Behind each removable end cover of a robot, the cover's own wires end in one round socket. Something has to hold that socket on the cover's inside, without a screw or mark showing outside.

The cover is ABS, 3 thick and nearly upright there. The socket has a thread of 20, a flange of 24 that lies on the panel from above, and a nut 23 across flats below. Its plug comes from below, with a locking ring of 23.5 that fingers must turn. Along the cover there is room for 30 to one side of the socket and 50 to the other.

Someone who forgets the plug may tug its lead downward with 50 N. The place is dry and never hot.

Two are fitted per robot, which makes 600 a year.

No screw may show, so the holder is glued. ABS on ABS can be joined with solvent cement, which makes ABS the natural material.

The shape is then a plain angle of 40 x 40 x 3, sawn into lengths of 40 and drilled once. It needs no tool. One leg gives 1,600 mm² for the cement; the other stands out as the shelf.

The 20.2 hole sits 24 from the cover. There the plug's ring keeps 12 to the wall, enough for fingertips, and the nut's corners still lie 2.7 inside the shelf's free edge. The flange clears the glued leg by 9.

A tug of 50 N acts 21 from the root of the shelf: 1,050 N mm on 40 x 3² / 6 = 60 mm³, or 18 MPa, under half of what ABS bears. At 40 long it keeps 20 to each side of the socket, within the room given.

CAD program (CadQuery, mm):

```python
"""Socket shelf. A length of angle. One leg is glued to the cover's inside, which is z = 0, and the other's underside is y = 0."""

import cadquery as cq

COVER_T = 3
SHELF = 40
SHELF_W = 40
SHELF_OUT = 24
GX_HOLE_D = 20.2

shelf = (
    cq.Workplane("YZ")
    .polyline(
        [
            (0, 0),
            (SHELF, 0),
            (SHELF, COVER_T),
            (COVER_T, COVER_T),
            (COVER_T, SHELF),
            (0, SHELF),
        ]
    )
    .close()
    .extrude(SHELF_W / 2, both=True)
    .copyWorkplane(cq.Workplane("XZ"))
    .pushPoints([(0, SHELF_OUT)])
    .hole(GX_HOLE_D, COVER_T)
)

result = shelf
```
